Where a robot's chest shell meets its removable back cover on top of the left shoulder, the two 3 mm skins need something to keep them flush. The tongue stays with the chest. The chest's rim has a half-round notch, 8 mm across, 90 mm from the robot's middle; the back cover's edge stops 1 mm behind the rim and slides on from behind. Both skins curve and fall away toward the shoulder. Only the cover's own spring loads the tongue, indoors, on 30 robots a year.

The tongue must lie against two curved skins, so its top copies them. Sintered PA12 gives that shape without a tool, and it bonds to the chest.

It is 40 mm wide. The front 19 mm lie under the chest skin with a 0.15 mm gap for adhesive. The rear reaches 10 mm behind the rim and sits 0.15 mm below the cover's skin, as the front does below the chest's. That lets a painted, formed cover of true shape slide on without scraping, and stops its edge from sinking more than 0.15 mm. Nothing holds the edge down, so the cover must be formed to spring lightly inward, onto the tongue. It then rests 0.15 mm lower than the chest; over a gap of 0.6 mm it would sit 0.6 mm lower, which is not flush. Until it is on, a sprung cover's edge hangs low, and it would butt against a square rear edge as soon as it hung lower than the 0.15 mm gap. The tongue's rear top edge therefore has a chamfer, 3 mm forward and 2 mm down, which leads on an edge that hangs up to 2.15 mm low. That leaves 6 mm of the tongue at full height under the cover.

A small part on a smooth curve would slip while the adhesive sets. A half-round peg, 7.7 mm across, therefore stands up into the rim's notch and places it without a jig. The peg has no rear half, so it does not block the cover's edge.

The part in CadQuery (millimetres):

```python
"""Left tongue."""

import math
import cadquery as cq

WALL = 3
TRUNK = [(225, 116, 98, 92, 3.2), (330, 115, 100, 92, 3.2), (405, 118, 102, 94, 3.1), (480, 127, 106, 97, 3.0), (552, 141, 111, 101, 2.9),
         (622, 157, 115, 104, 2.8), (690, 165, 116, 105, 2.8), (745, 163, 114, 105, 2.8), (800, 164, 113, 105, 2.9), (887, 172, 112, 105, 3.0),
         (948, 183, 113, 106, 3.1), (1008, 198, 117, 107, 3.1), (1058, 211, 120, 108, 3.1), (1106, 215, 120, 107, 3.1), (1150, 210, 115, 101, 3.1),
         (1178, 190, 100, 86, 3.0), (1194, 160, 78, 66, 2.8), (1204, 112, 48, 42, 2.5), (1209, 22, 10, 10, 2.2)]
DRAFT = 3
RUN_OUT = 14  # the skins run this far past their trim lines
WAIST = [(0, 691), (35, 696), (78, 711), (125, 729), (180, 745)]  # seam: x, z
TABLET_W = 250
TABLET_H = 172
TABLET_Z = 1062
PAD_Y, RECESS_Y = 127, 117  # raised chest pad and the floor of the tablet's recess, in front of the middle
BELLY_Z, BELLY_R, BELLY_Y = 822, 380, 107  # the belly recess has a cylindrical floor
BELLY = [(0, 739), (50, 740), (80, 741), (89, 744), (93, 754), (95, 790), (97, 835), (92, 870), (77, 891), (45, 900), (0, 902)]  # panel outline: x, z
BACK_Y, BACK_PANEL = 111, (0, 945, 88, 177, 24)  # flat service panel: x, z, half width, half height, corner
GLUE_GAP = 0.15  # under the chest's skin; the rear lies as far under the cover's, so that the two are flush
LEAD_ON = (3, 2)  # chamfer on the rear top edge: forward, down
TONGUE_X, RIM_NOTCH = 90, 8  # the tongue's distance from the robot's middle, and the width of the rim's notch for its peg


def fair(rows, knots):
    """A natural cubic spline through rows, as a function of the knots."""
    h = [b - a for a, b in zip(knots, knots[1:])]
    columns = []
    for v in zip(*rows):
        up, m = [0], [0]
        for k in range(1, len(h)):
            pivot = 2 * (h[k - 1] + h[k]) - h[k - 1] * up[-1]
            m.append((6 * ((v[k + 1] - v[k]) / h[k] - (v[k] - v[k - 1]) / h[k - 1]) - h[k - 1] * m[-1]) / pivot)
            up.append(h[k] / pivot)
        m.append(0)
        for k in range(len(h) - 1, 0, -1):
            m[k] -= up[k] * m[k + 1]
        columns.append((v, m))

    def at(s):
        k = min(max(sum(knot <= s for knot in knots) - 1, 0), len(h) - 1)
        b = (s - knots[k]) / h[k]
        a = 1 - b
        return [a * v[k] + b * v[k + 1] + ((a ** 3 - a) * m[k] + (b ** 3 - b) * m[k + 1]) * h[k] ** 2 / 6 for v, m in columns]
    return at


def spaced(rows, step, sizes=3):
    """Rows at even steps along the fair curve through the given ones."""
    knots = [0]
    for a, b in zip(rows, rows[1:]):
        knots.append(knots[-1] + math.dist(a[:sizes], b[:sizes]))
    curve, count = fair(rows, knots), round(knots[-1] / step)
    return [curve(knots[-1] * k / count) for k in range(count + 1)]


def fade(distance, width):
    """1 up to a distance of 0, easing to 0 over the width."""
    t = min(max(distance / width, 0), 1)
    return 1 - t * t * (3 - 2 * t)


def mound(u, v):
    return math.exp(-(u * u + v * v))


def off_panel(u, v, panel):
    """How far a point lies outside a rounded rectangle."""
    cu, cv, half_u, half_v, corner = panel
    du, dv = abs(u - cu) - half_u + corner, abs(v - cv) - half_v + corner
    return math.hypot(max(du, 0), max(dv, 0)) + min(max(du, dv), 0) - corner


BELLY_EDGE = spaced(BELLY, 8, 2)


def off_belly(x, z):
    """How far a point lies outside the belly panel."""
    return max(((abs(x) - a[0]) * (b[1] - a[1]) - (z - a[1]) * (b[0] - a[0])) / math.dist(a, b) for a, b in zip(BELLY_EDGE, BELLY_EDGE[1:]))


def inset(rings, depth):
    """The rings, moved into the body square to its surface. They rise, and run anticlockwise."""
    moved = []
    for j, ring in enumerate(rings):
        below, above = rings[max(j - 1, 0)], rings[min(j + 1, len(rings) - 1)]
        last = len(ring) - 1
        moved.append([p - (ring[min(i + 1, last)] - ring[max(i - 1, 0)]).cross(above[i] - below[i]).normalized() * depth
                      for i, p in enumerate(ring)])
    return moved


def lofted(rings, depth, ends):
    """A solid that far under rings of points. ends: the heights at which its first and last ring lie level."""
    rings = inset(rings, depth)
    for k, z in zip((0, -1), ends):
        rings[k] = [cq.Vector(p.x, p.y, z) for p in rings[k]]
    wires = []
    for ring in rings:
        curve = cq.Edge.makeSpline(ring, parameters=list(range(len(ring))))
        wires.append(cq.Wire.assembleEdges([curve, cq.Edge.makeLine(ring[-1], ring[0])]))
    return cq.Solid.makeLoft(wires)


def chest_relief(x, z, y):
    """Pad with brow, tablet recess, arch over the belly, belly rim and belly recess."""
    pad = fade(off_panel(x, z, (0, TABLET_Z + 6, TABLET_W / 2 + 10, TABLET_H / 2 + 15, 16)), 30 + 30 * fade(z - 960, 200))
    y += (PAD_Y - y) * pad
    y += 6 * fade(off_panel(x, z, (0, BELLY_Z - 8, 106, 104, 62)), 30) * (1 - pad) * fade(790 - z, 75)
    y -= 5 * mound(0, (z - 946 + x * x / 330) / 13) * fade(abs(x) - 85, 50)
    y += (RECESS_Y - y) * fade(off_panel(x, z, (0, TABLET_Z + 2, TABLET_W / 2 - 7, TABLET_H / 2 - 4, 1)), 19)
    edge = off_belly(x, z) - 4
    bank = 16 + 8 * fade(795 - z, 55)
    if edge < bank:
        y += (BELLY_Y - BELLY_R + math.sqrt(BELLY_R ** 2 - x * x) - y) * fade(edge, bank)
    return y


def back_relief(x, z, y):
    return y + (BACK_Y - y) * fade(off_panel(x, z, BACK_PANEL), 35)


def trunk_quarter(row, side, relief, count):
    """Points from the middle of the front (side -1) or the back (1) to the side seam."""
    z, half, front, back, n = row
    deep, lean = front if side < 0 else back, math.tan(math.radians(DRAFT))
    face = 150 * half / (half ** 8 + 178 ** 8) ** (1 / 8) / (half - lean * deep)
    start = math.asin(face ** (n / 2))
    shares = [face * k / count for k in range(count)]
    pairs = [(u, (1 - u ** n) ** (1 / n)) for u in shares]
    top = math.cos(start) ** (2 / n)
    pairs += [((1 - v ** n) ** (1 / n), v) for v in (top * (1 - (k / 10) ** 1.3) for k in range(11))]
    spots = [((half - lean * deep * v) * u, deep * v, v) for u, v in pairs]
    return [(x, side * (y + (relief(x, z, y) - y) * fade(0.5 - v, 0.5) * fade(z - 1176, 18))) for x, y, v in spots]


def trunk(side, relief, low, step, depth):
    """The front or back of the trunk above a height, run out past the side seam."""
    rings = []
    for row in (r for r in spaced(TRUNK, step) if low - step < r[0]):
        quarter = trunk_quarter(row, side, relief, round(140 / step))
        quarter[-1:] = [(row[1] + run * math.tan(math.radians(DRAFT)), -side * run) for run in (RUN_OUT / 8, RUN_OUT / 2, RUN_OUT)]
        ring = [(-x, y) for x, y in quarter[:0:-1]] + quarter
        rings.append([cq.Vector(x, y, row[0]) for x, y in ring[::-side]])
    return lofted(rings, depth, (rings[0][0].z - depth / 3, rings[-1][0].z - depth))


def chest_skin(depth):
    return trunk(-1, chest_relief, WAIST[0][1] - RUN_OUT, 4, depth)


def back_skin(depth):
    return trunk(1, back_relief, WAIST[0][1] - RUN_OUT, 8, depth)


def block(x0, x1, y0, y1, z0, z1):
    return cq.Workplane("XY", origin=(x0, y0, z0)).box(x1 - x0, y1 - y0, z1 - z0, centered=False)


def make_left_tongue():
    """Bonded into the chest at the side seam; its rear half guides the back cover."""
    x0, x1, y0, y1, z0, z1 = TONGUE_X - 20, TONGUE_X + 20, -20, 10, 1196, 1215
    run, drop = LEAD_ON
    gap = cq.Vector(0, 0, -GLUE_GAP)

    rear = block(x0, x1, -1, y1 - run, z0, z1).intersect(back_skin(WALL).translate(gap))
    # the chamfer follows the curved top
    lead = cq.Solid.extrudeLinear(rear.faces(">Y").val(), cq.Vector(0, 2 * run, -2 * drop))
    rear = rear.union(cq.Workplane(obj=lead)).intersect(block(x0, x1, -1, y1, z0, z1))

    front = block(x0, x1, y0, -1, z0, z1).intersect(chest_skin(WALL).translate(gap))

    r = RIM_NOTCH / 2 - GLUE_GAP
    peg = (
        cq.Workplane("XY", origin=(TONGUE_X, 0, 1206 - WALL - 2))
        .moveTo(-r, 0)
        .threePointArc((0, -r), (r, 0))
        .close()
        .extrude(WALL + 1)
    )
    return front.union(rear).union(peg)


result = make_left_tongue()
```
